Owners lift a 13 kg robotic mower by a handle at its tail, and the lift itself must trip a safety switch. x is measured forward from the drive axle, y to the left, z up from the ground (mm).

- Two guide bores, 10.15 mm wide below and 10.4 mm above, at (−242, ±92), from z = 148 to the chassis rim at z = 164. The handle rests on the rim and rises 3 mm.
- Below each guide a 20 mm washer, on a 4.2 mm thread-forming screw 19 mm long, ends the rise. It sits at z = 145 at rest, and a spring pushes it down.
- Switch plunger at (−249, 70), held down to z = 174 at rest.
- The switch's lead, 3 mm thick, leaves forward at y = 68, just above the rim.
- The cover in front ends at x = −231 for y up to ±45; fingers need 13 mm there.
- Load: the whole mower, doubled for a jerk, 255 N.
- Sun and rain; 20,000 a year.

A hand pulls in the middle and the guides hold 184 mm apart, so the bow bends with 255 N x 184 mm / 4 = 12 N m. I mould it in PP-GF30 as a channel open below, about 19 mm wide and 24 mm high with 3 mm walls. That gives some 700 mm³ and 17 MPa, and the mould needs no slides.

The legs are moulded on, 10 mm at the root and slightly thinner below, so they slide without binding. Each has a long pilot hole, in which the screw holds over 17 mm.

Cross ribs stiffen the channel. The one at y = 70 ends 10 mm above the rim and presses the switch's plunger, so no separate actuator is needed. A notch in the front wall lets the lead out.

The bow curves forward toward its ends and leaves 13 to 18 mm for fingers behind the cover. Its upper edges are rounded to 3.5 mm for the hand. But the fingers lift on the lower edges of both walls, which would bite under 13 kg if they were square. Over the middle 100 mm these are rounded to 1 mm, inside and out; the mould's lower half forms them, still without slides.

The part in FreeCAD (millimetres):

```python
"""Handle. A ribbed bow on two legs, which slide in the chassis's guides. Springs hold it down, and one rib on the plunger of its switch."""

import math
import FreeCAD as App
import Part
from FreeCAD import Vector

WALL = 3
PILOT = 3.4
SIDES = (-1, 1)  # right, left


def pairs(*places):
    """Each place on the right and on the left."""
    return [(x, s * y) for x, y in places for s in SIDES]


HANDLE = [(-268, 0), (-265, 42), (-256, 84), (-241, 122)], [(-249, 0), (-246, 38), (-237, 76), (-222, 115)]  # outer and inner edge
HANDLE_TOP, HANDLE_SHOULDER = 188, 80
HANDLE_LEGS = pairs((-242, 92))
LEG_D = 10
LEG_END = 145
HANDLE_SWITCH = (-249, 70)
HANDLE_SWITCH_H = 10
RIM_Z = 164
GRIP, GRIP_R = 100, 1  # the middle, where the fingers lift: its length, and the radius of both walls' lower edges


def tan(degrees):
    return math.tan(math.radians(degrees))


def both_sides(half):
    """A left half's points, followed by their mirror images."""
    return [*half, *((x, -y) for x, y in reversed(half) if y)]


def pins(places, d, tip, root, draft=0.6):
    """Upright bosses or core pins, d across at the tip and wider toward the root."""
    length = abs(tip - root)
    return [Part.makeCone(d / 2, d / 2 + length * tan(draft), length, Vector(x, y, tip), Vector(0, 0, root - tip)) for x, y in places]


def rib(x0, x1, y, tip, root, t=1.4, draft=0.6):
    """An upright rib from x0 to x1, t thick at its tip and wider toward the root."""
    a = t / 2
    b = a + abs(root - tip) * tan(draft)
    profile = [Vector(x0, y - a, tip), Vector(x0, y + a, tip), Vector(x0, y + b, root), Vector(x0, y - b, root)]
    return Part.Face(Part.makePolygon(profile + profile[:1])).extrude(Vector(x1 - x0, 0, 0))


def spun(profile, at=(0, 0)):
    """A profile of (radius, z), revolved about an upright axis."""
    points = [Vector(at[0] + r, at[1], z) for r, z in profile]
    face = Part.Face(Part.makePolygon(points + points[:1]))
    return face.revolve(Vector(at[0], at[1], 0), Vector(0, 0, 1), 360)


def shifted(points, by):
    """Points of a curve, moved to its right-hand side."""
    curve = Part.BSplineCurve()
    curve.interpolate([Vector(x, y, 0) for x, y in points])
    edge = curve.toShape()
    normals = [edge.tangentAt(curve.parameter(Vector(x, y, 0))).cross(Vector(0, 0, 1)) for x, y in points]
    return [(x + n.x * by, y + n.y * by) for (x, y), n in zip(points, normals)]


def spline(points):
    """A curve through the points, evenly parametrized."""
    curve = Part.BSplineCurve()
    curve.interpolate(Points=points, Parameters=[float(k) for k in range(len(points))])
    return curve.toShape()


def lead_notch():
    """The way of the switch's lead, under the handle's front wall."""
    return rib(-248, -218, HANDLE_SWITCH[1] - 2, RIM_Z - 1, RIM_Z + 7.5, t=7, draft=-5)


def handle_body(inset, z0):
    def plan(z, grow):
        outer, inner = (shifted(both_sides(edge[1:][::-1] + edge[:1]), by)[::way] for edge, by, way in zip(HANDLE, (grow, -grow), (1, -1)))
        outer, inner = ([Vector(x, y - math.copysign(grow, y) * (abs(y) > 105), z) for x, y in edge] for edge in (outer, inner))
        return Part.Wire([spline(outer), Part.LineSegment(outer[-1], inner[0]).toShape(),
                          spline(inner), Part.LineSegment(inner[-1], outer[0]).toShape()])
    top = [(-150, 150), (-150, HANDLE_TOP - 26 - inset), (-HANDLE_SHOULDER, HANDLE_TOP - inset), (HANDLE_SHOULDER, HANDLE_TOP - inset), (150, HANDLE_TOP - 26 - inset), (150, 150)]
    side = Part.Face(Part.makePolygon([Vector(-300, y, z) for y, z in top + top[:1]]))
    bow = Part.makeLoft([plan(z0, -inset), plan(HANDLE_TOP + 2, -inset - 1.6)], True, True)
    return bow.common(side.extrude(Vector(600, 0, 0))).Solids[0]


def shoulders(bow):
    return [e for e in bow.Edges if min(v.Z for v in e.Vertexes) > RIM_Z + 1 and e.Length > 30]


ribs = [rib(-275, -230, s * y, RIM_Z + z, HANDLE_TOP + 1) for s in SIDES for y, z in ((16, 3), (48, 3), (HANDLE_SWITCH[1], HANDLE_SWITCH_H))]
ribs += [rib(-260, -220, y, RIM_Z + 1, HANDLE_TOP + 1) for _, y in HANDLE_LEGS]

room = handle_body(WALL, RIM_Z - 1)
room = room.makeFillet(2, shoulders(room))
room = room.cut(pins(HANDLE_LEGS, LEG_D, RIM_Z, HANDLE_TOP + 1) + ribs)

handle = handle_body(0, RIM_Z)
handle = handle.makeFillet(3.5, shoulders(handle))
handle = handle.cut([room, lead_notch()])
handle = handle.fuse([spun([(0, LEG_END), (LEG_D / 2 - 0.7, LEG_END), (LEG_D / 2 - 0.18, LEG_END + 0.6), (LEG_D / 2, RIM_Z), (0, RIM_Z)], at) for at in HANDLE_LEGS]).removeSplitter()
handle = handle.cut(pins(HANDLE_LEGS, PILOT - 0.4, HANDLE_TOP - 8, LEG_END - 1, 0.5))

middle = Part.makeBox(80, GRIP, HANDLE_TOP - RIM_Z + 2, Vector(-285, -GRIP / 2, RIM_Z - 1))
grip = handle.common(middle).Solids[0].copy()  # taken out, rounded below and put back, so that the rounding ends with it
grip = grip.makeFillet(GRIP_R, [e for e in grip.Edges if max(v.Z for v in e.Vertexes) < RIM_Z + 0.1 and e.Length > 30])
handle = handle.cut(middle).fuse(grip)

# the flat faces run through, the curved walls keep their seams at the grip's ends
unify = Part.ShapeUpgrade.UnifySameDomain(handle)
unify.build()

result = unify.shape()
Part.show(result)
```
